Each finger of an air gripper is pushed and partly guided by one rod; 10,000 a year. Distances are from the finger's inner face, positive toward the body.
- Finger: a washer of 6.1 mm bore lies at 0 to -1.4 mm. A spring washer and an M6 lock nut fill -5.5 to -12.5 mm. The nut takes 3.5 N m above its running torque, and only 4 mm of rod shows beside the body.
- Bushes: 8 mm bore, 6 mm long, centred at 13.7 and 54.3 mm when shut, 15 mm further when open.
- Seals: the nearest lip comes to 5.9 mm, the farthest to 77.1 mm.
- Piston stack: 8 mm bore, centred at 41.5 mm, between 0.8 mm wire clips 7.42 mm either side; a 6 x 1 mm O-ring in the middle.
- Loads: 90 N thrust, 3.3 N m bending at the finger.
- Unoiled air, -10 to 60 °C.

Seals and bushes need a smooth, rustproof shaft, so I turn the rod from stainless 303 bar and grind it to 7.97 mm. It is one piece, with an M6 stud 15 mm long at the finger's end and 82 mm of shaft behind the shoulder, 4.9 mm more than the farthest lip needs.

The piston stack is located by two round grooves of 7.2 mm for the clips, which weaken the rod less than a thread would. The O-ring groove is 6.4 mm across and squeezes the cord by a fifth. It is the weakest place between the bushes: fully open, 2.3 N m acts there, and a section modulus of 25.7 mm³ gives 88 MPa.

Two flats, 7 mm apart and 4 mm long, hold the rod while the nut is tightened. They end in 30 degree ramps that stop about 1 mm short of the nearest lip. A rounded undercut at the stud's root lets the washer lie flat.

The part in build123d (millimetres):

```python
"""Piston rod."""

from math import radians, sqrt, tan
from build123d import *

CLOSED_GAP = 68
TRAVEL = 15  # of each finger
LEAD = 0.3  # lead-in chamfers
SEAL_LEAD_ANGLE = 30  # lead-ins that a seal passes
END_PLAY = 0.1  # in each stack that a ring or clip closes, so that it always enters its groove
BODY_L = 60
SHAFT_NOMINAL, SHAFT_D, SHAFT_L, SHAFT_CHAMFER = 8, 7.97, 82, 0.4  # 8 f8; length from the shoulder to the free end
STUD_D = 6
STUD_L = 15
STUD_CHAMFER = 1
SHOULDER_D, UNDERCUT_R = 7.7, 0.5  # the undercut rounds the stud's root and lets the washer lie flat
FLATS_AF, FLATS_L = 7, 4  # hold each shaft against its lock nut; their ramps end short of the dust lips
END_RING_LAND = 1.2
END_RING_T = 1
PLATE_T = 0.8
COVER_L = 9.2
BUMPER_T = 2.5
CLIP_WIRE = 0.8
CLIP_GROOVE_D = 7.2
CLIP_GROOVE_R = 0.5
CLIP_CONE = 1  # x 45 degrees, the countersink at each end of the piston stack: the thrust presses the clip into its groove
ROD_GROOVE_D = 6.4
ROD_GROOVE_W = 1.4
END_X = BODY_L / 2
FINGER_X = CLOSED_GAP / 2
END_RING_X = END_X - END_RING_LAND - END_RING_T
PLATE_X = END_RING_X - PLATE_T
COVER_X = PLATE_X - COVER_L
PISTON_HALF = COVER_X - BUMPER_T - TRAVEL / 2
CLIP_AT = PISTON_HALF - CLIP_CONE + CLIP_WIRE / sqrt(2) + END_PLAY / 2
SHAFT_MIDDLE = -FINGER_X - TRAVEL / 2  # middle of the piston stack, from the shaft's shoulder
SEAL_SLOPE = 1 / tan(radians(SEAL_LEAD_ANGLE))


def half_section(steps, axis=Axis.Z):
    """The sketch to revolve about an axis, through corners given as (diameter, place along the axis)."""
    with BuildSketch(Plane.XZ) as section:
        Polygon(*[(d / 2, at) for d, at in steps], align=None)
    return Plane(axis.position, z_dir=axis.direction).location * section.sketch


def shaft_blank():
    """The rod before its grooves: shoulder at z = 0, level with the finger's inner face, stud toward +z, and spanner flats that end in ramps for the seals.

    The brief's positive distances run toward -z.
    """
    flat, outside = FLATS_AF / 2, SHAFT_NOMINAL / 2 + LEAD
    with BuildPart() as shaft:
        revolve(half_section([
            (0, -SHAFT_L), (SHAFT_D - 2 * SHAFT_CHAMFER, -SHAFT_L), (SHAFT_D, SHAFT_CHAMFER * SEAL_SLOPE - SHAFT_L),
            (SHAFT_D, (SHOULDER_D - SHAFT_D) / 2 * SEAL_SLOPE), (SHOULDER_D, 0), (STUD_D, 0),
            (STUD_D, STUD_L - STUD_CHAMFER), (STUD_D - 2 * STUD_CHAMFER, STUD_L), (0, STUD_L)]), Axis.Z)
        with BuildSketch(Plane.XZ):
            with Locations((STUD_D / 2, UNDERCUT_R)):
                Circle(UNDERCUT_R)
        revolve(axis=Axis.Z, mode=Mode.SUBTRACT)
        with BuildSketch(Plane.YZ):
            Polygon((flat, 0), (flat, -FLATS_L), (outside, -FLATS_L - (outside - flat) * SEAL_SLOPE), (outside, 0), align=None)
            mirror(about=Plane.YZ)
        extrude(amount=SHAFT_D, both=True, mode=Mode.SUBTRACT)
    return shaft.part


with BuildPart() as rod:
    add(shaft_blank())
    with BuildSketch(Plane.XZ):
        with Locations((ROD_GROOVE_D / 2, SHAFT_MIDDLE)):
            Rectangle(SHAFT_D, ROD_GROOVE_W, align=(Align.MIN, Align.CENTER))
        with Locations([(CLIP_GROOVE_D / 2 + CLIP_GROOVE_R, SHAFT_MIDDLE + at) for at in (-CLIP_AT, CLIP_AT)]):
            Circle(CLIP_GROOVE_R)
    revolve(axis=Axis.Z, mode=Mode.SUBTRACT)

result = rod.part
```
